This is the upright cross wall of a driverless stacker's chassis, between mast and body. We need 200 a year. Measure heights from the floor and widths from the truck's middle.

The side panels' inner faces are 394 mm out. Legs, floor plate and a deck at 337 to 355 high join it. The body cover starts at 1,040.5, and nothing may hang below 20.

The mast bolts on from behind with M12 at ±190, heights 800 and 940, into threaded pads 15 mm thick that are welded on this wall's front. Its 20 mm dowels sit at ±205, heights 845 and 885, and carry an estimated 21 kN each.

Battery brackets need M8 at -377 (674 and 706) and +377 (763 and 795). The electrical plate needs M6 at ±314 (795 and 1,022). Grommets for 24 mm holes go at (±270, 1,008), (-178, 995) and (140, 85), and one for a 36 mm hole at (-178, 85).

Legs, floor plate, deck and side panels all meet this wall, so it is one flat plate of weldable S355, laser-cut with no tooling. The small threads are drilled and tapped in a jig.

It measures 788 x 1,015 mm, which fills the gap between the panels. It runs from 25 mm above the floor to 1,040, just under the cover.

It is 10 mm thick. If one dowel's 21 kN bore on this plate alone, the pressure would be 21,000 / (20 x 10) = 105 MPa, which S355 takes. The mast's bolts pass through 13.5 mm clearance holes, so the dowels and not the bolts hold its place. The bolt holes are made after the chassis is welded and are measured from the legs' seats, because welding shifts a plate this large. They are drilled 10.2 mm through wall and pad together, then opened to 13.5 mm in the wall alone, and only then is the pad tapped M12. The dowel holes are reamed with the mast bolted on.

CAD program (CadQuery, mm):

```python
"""Bulkhead, drawn lying flat: x is the width from the truck's middle, y the height from the floor, and z the thickness, from the mast's side toward the body."""

import cadquery as cq

SIDES = (-1, 1)  # near, far
BODY_HALF = 400
PANEL_TOP = 1040
PANEL_T = 6
CLEARANCE = 25
BULKHEAD_T = 10
INSIDE_HALF = BODY_HALF - PANEL_T
DECK_TOP = 355
GROMMET_D, DUCT_LEAD, MAST_LEAD, HOSE_Z, ENCODER_Y = 24, (270, 1008), (-178, 995), 85, 140
GROMMETS = [(-DUCT_LEAD[0], DUCT_LEAD[1]), DUCT_LEAD, MAST_LEAD, (ENCODER_Y, HOSE_Z)]
HOSE_R = 80
HOSE_HOLE = 36
HOSE_END = (19, 50)
PORT_Y = -48
HOSE_LEAD = (PORT_Y - HOSE_END[1] - HOSE_R, HOSE_Z)
TIE_BOLT_Y, TIE_BOLT_Z, TIE_DOWEL, TIE_DOWEL_Y, TIE_DOWEL_Z = 190, (800, 940), (20, 60), 205, (845, 885)
BATTERY_Y = -345
BATTERY = (120, 640, 385)
BATTERY_LUG_Y = 105
BATTERY_PULL = 240
RAIL_T = 6
BATTERY_Z = DECK_TOP + RAIL_T
ANGLE_W = 60
ANGLE_HOLE = 32
ANGLE_PITCH = 32
ANGLE_Z = 690
PLATE_POSTS = [(y, z) for y in (-314, 314) for z in (795, 1022)]
PASS = {3: 3.4, 4: 4.5, 5: 5.5, 6: 6.6, 8: 9, 10: 11, 12: 13.5, 16: 17.5}

TIE_BOLTS, TIE_DOWELS = ([(s * y, z) for s in SIDES for z in levels] for y, levels in ((TIE_BOLT_Y, TIE_BOLT_Z), (TIE_DOWEL_Y, TIE_DOWEL_Z)))
WALL_ANGLES = [(-1, BATTERY_Y, ANGLE_Z), (1, BATTERY_LUG_Y + BATTERY_PULL, BATTERY_Z + BATTERY[2] + 3 + ANGLE_W / 2)]
ANGLE_WALL_BOLTS = [(y + s * ANGLE_HOLE, z + k * ANGLE_PITCH / 2) for s, y, z in WALL_ANGLES for k in SIDES]

result = (
    cq.Workplane("XY")
    .moveTo(0, CLEARANCE)
    .rect(2 * INSIDE_HALF, PANEL_TOP - CLEARANCE, centered=(True, False))
    .pushPoints(GROMMETS).circle(GROMMET_D / 2)
    .pushPoints([HOSE_LEAD]).circle(HOSE_HOLE / 2)
    .pushPoints(TIE_BOLTS).circle(PASS[12] / 2)
    .pushPoints(TIE_DOWELS).circle(TIE_DOWEL[0] / 2)
    .pushPoints(ANGLE_WALL_BOLTS).circle(8 / 2)
    .pushPoints(PLATE_POSTS).circle(6 / 2)
    .extrude(BULKHEAD_T)
)
```
